On the front of a 230 V cabinet heater, mains leads run up from a terminal block into the body. This part covers them. Origin: on the heater's front wall, mid-width, 58 below the outlet grille; x forward, z up, in mm.

- Terminal block: back at x 8, 28.2 wide, z 4.6 to 26.3. Fingers press its tabs, which stand out to x 19, and wires enter from below.
- The block sits loose on two pegs and must be kept there. Its side feet are 30.2 wide, x 8 to 9.5, z 11 to 18.
- The deck under the block is 30.6 wide and 8 high.
- Fixing: two bosses 6 across, ending at x 8, y ±10, z 36.8, for ST2.9 × 8 screws with 5.5 heads.
- A label of 30 × 9.5 must hide the screws.
- Leads must not touch the screws.
- Someone may press down on it with 50 N.

The hood is insulation over live leads and takes a 50 N push, so it is moulded in flame-resistant PA6-GF30 V0 with 2 mm walls. The opening for the block and the wells for the screw heads all lie along x, the direction in which the mould opens. No slides are needed.

A rib on each cheek narrows the opening to 28.6 mm. It overlaps the block's feet by 0.8 mm a side and keeps the block on its pegs, without a fastener of its own.

Each screw seat is 1.7 mm thick and ends in a socket that reaches 2.5 mm down over the boss. Leads pushed aside meet the socket, not the screw. Thin ribs tie the sockets to the cheeks. Both wells open into a recess 0.4 mm deep, where the label covers them. The top front edge is rounded to 16.5 mm.

CAD program (build123d, mm):

```python
"""Terminal hood. It goes on over the wired block."""

import math
from build123d import *

RIM = 82.7
ROOT_R = 0.6
DRAFT, CORE_DRAFT = 1, 0.5
CLEAR_D = 3.2
BOSS_D = 6.2
PLAY = 0.2
HOOD_W, HOOD_Z, HOOD_H, HOOD_R, HOOD_T, HOOD_EDGE_R = 35, 24.7, 17.1, 16.5, 2, 1.2
HOOD_L = RIM - HOOD_Z
DECK_H, COVER_Z = 8, 52 - HOOD_Z
CHEEK_RIB_Z, CHEEK_RIB_L = 36.5 - HOOD_Z, 13
HOOD_SCREW_Y, HOOD_SCREW_Z, HEAD_ROOM_D, SEAT_T, SOCKET_H, SOCKET_D, SOCKET_RIB = 10, 61.5, 6, 1.7, 2.5, 8.6, 1.2  # two screws under the label
GATE_MARK, GATE_MARK_D, GATE_MARK_DEPTH = (12, 54.7 - HOOD_Z), 1.2, 0.1
LABEL_W = 30
LABEL_H = 9.5
LABEL_Z = 60.2 - HOOD_Z
LABEL_SINK = 0.4
BLOCK_W = 28.2
BLOCK_FOOT = (1.5, 30.2, 7)  # it lies under the ribs of the hood


def hood_form(wall=0):
    """The hood's outer shape, or with a wall the room inside it."""
    with BuildPart() as form:
        with BuildSketch(Plane.YZ):
            with Locations((0, HOOD_L / 2)):
                Rectangle(HOOD_W - 2 * wall, HOOD_L - 2 * wall)
        extrude(amount=HOOD_H - wall, taper=DRAFT)
        fillet(form.edges().filter_by(Axis.Y).group_by(Axis.X)[-1].sort_by(Axis.Z)[-1], HOOD_R - wall)
        fillet(form.edges().filter_by(Axis.Y).group_by(Axis.X)[-1].sort_by(Axis.Z)[0], HOOD_T)
        fillet(form.edges().filter_by(lambda e: abs(e.center().Y) > 1 and e.center().X > 0.1), ROOT_R if wall else HOOD_EDGE_R)
    return form.part


def hood_room():
    with BuildPart() as room:
        add(hood_form(HOOD_T))
        with BuildSketch(Plane.XZ):
            Polygon((DECK_H + BLOCK_FOOT[0], 0), (HOOD_H, 0), (HOOD_H, COVER_Z + 0.2), (DECK_H + BLOCK_FOOT[0], COVER_Z - 0.6), align=None)
        extrude(amount=HOOD_W, both=True, mode=Mode.SUBTRACT)
    return room.part


def hood_wells():
    """The room of the two screws' heads."""
    with BuildPart() as wells:
        with BuildSketch(Plane.YZ.offset(DECK_H + SEAT_T)):
            with Locations((-HOOD_SCREW_Y, HOOD_SCREW_Z - HOOD_Z), (HOOD_SCREW_Y, HOOD_SCREW_Z - HOOD_Z)):
                Circle(HEAD_ROOM_D / 2)
        extrude(amount=HOOD_H - DECK_H, taper=-CORE_DRAFT)
    return wells.part


tray_w, cheek = HOOD_W - 2 * HOOD_T - 0.8, (HOOD_W - HOOD_T) / 2
screws = [(s * HOOD_SCREW_Y, HOOD_SCREW_Z - HOOD_Z) for s in (1, -1)]
with BuildPart() as hood:
    add(hood_form())
    add(hood_room(), mode=Mode.SUBTRACT)
    # The opening for the terminal block; a rib on each cheek keeps the block on its pegs
    with BuildSketch(Plane.YZ.offset(DECK_H)):
        Rectangle(tray_w, 2 * COVER_Z)
        with Locations((0, CHEEK_RIB_Z)):
            Rectangle(HOOD_W, CHEEK_RIB_L, mode=Mode.SUBTRACT)
            Rectangle(BLOCK_W + 2 * PLAY, CHEEK_RIB_L)
    extrude(amount=HOOD_H, taper=-CORE_DRAFT, mode=Mode.SUBTRACT)
    with BuildSketch(Plane.YZ.offset(HOOD_H)):
        with Locations((0, LABEL_Z)):
            RectangleRounded(LABEL_W + 0.8, LABEL_H + 1.6, 0.5)
    extrude(amount=-LABEL_SINK, mode=Mode.SUBTRACT)
    with BuildSketch(Plane.XZ.offset(HOOD_W / 2 - GATE_MARK[0] * math.tan(math.radians(DRAFT)) - GATE_MARK_DEPTH)):
        with Locations(GATE_MARK):
            Circle(GATE_MARK_D / 2)
    extrude(amount=1, mode=Mode.SUBTRACT)
    # Screw seats, whose sockets reach over the housing's bosses and keep the leads off the screws
    with BuildSketch(Plane.YZ.offset(HOOD_H - HOOD_T)):
        with Locations(*screws):
            Circle(SOCKET_D / 2)
        with Locations((0, HOOD_SCREW_Z - HOOD_Z)):
            with GridLocations(HOOD_SCREW_Y + cheek, 0, 2, 1):
                Rectangle(cheek - HOOD_SCREW_Y, SOCKET_RIB)
    extrude(amount=DECK_H - SOCKET_H - HOOD_H + HOOD_T, taper=CORE_DRAFT)
    add(hood_wells(), mode=Mode.SUBTRACT)
    for d, top in ((BOSS_D + PLAY, DECK_H), (CLEAR_D, DECK_H + SEAT_T)):
        with BuildSketch(Plane.YZ):
            with Locations(*screws):
                Circle(d / 2)
        extrude(amount=top, mode=Mode.SUBTRACT)

result = hood.part
```
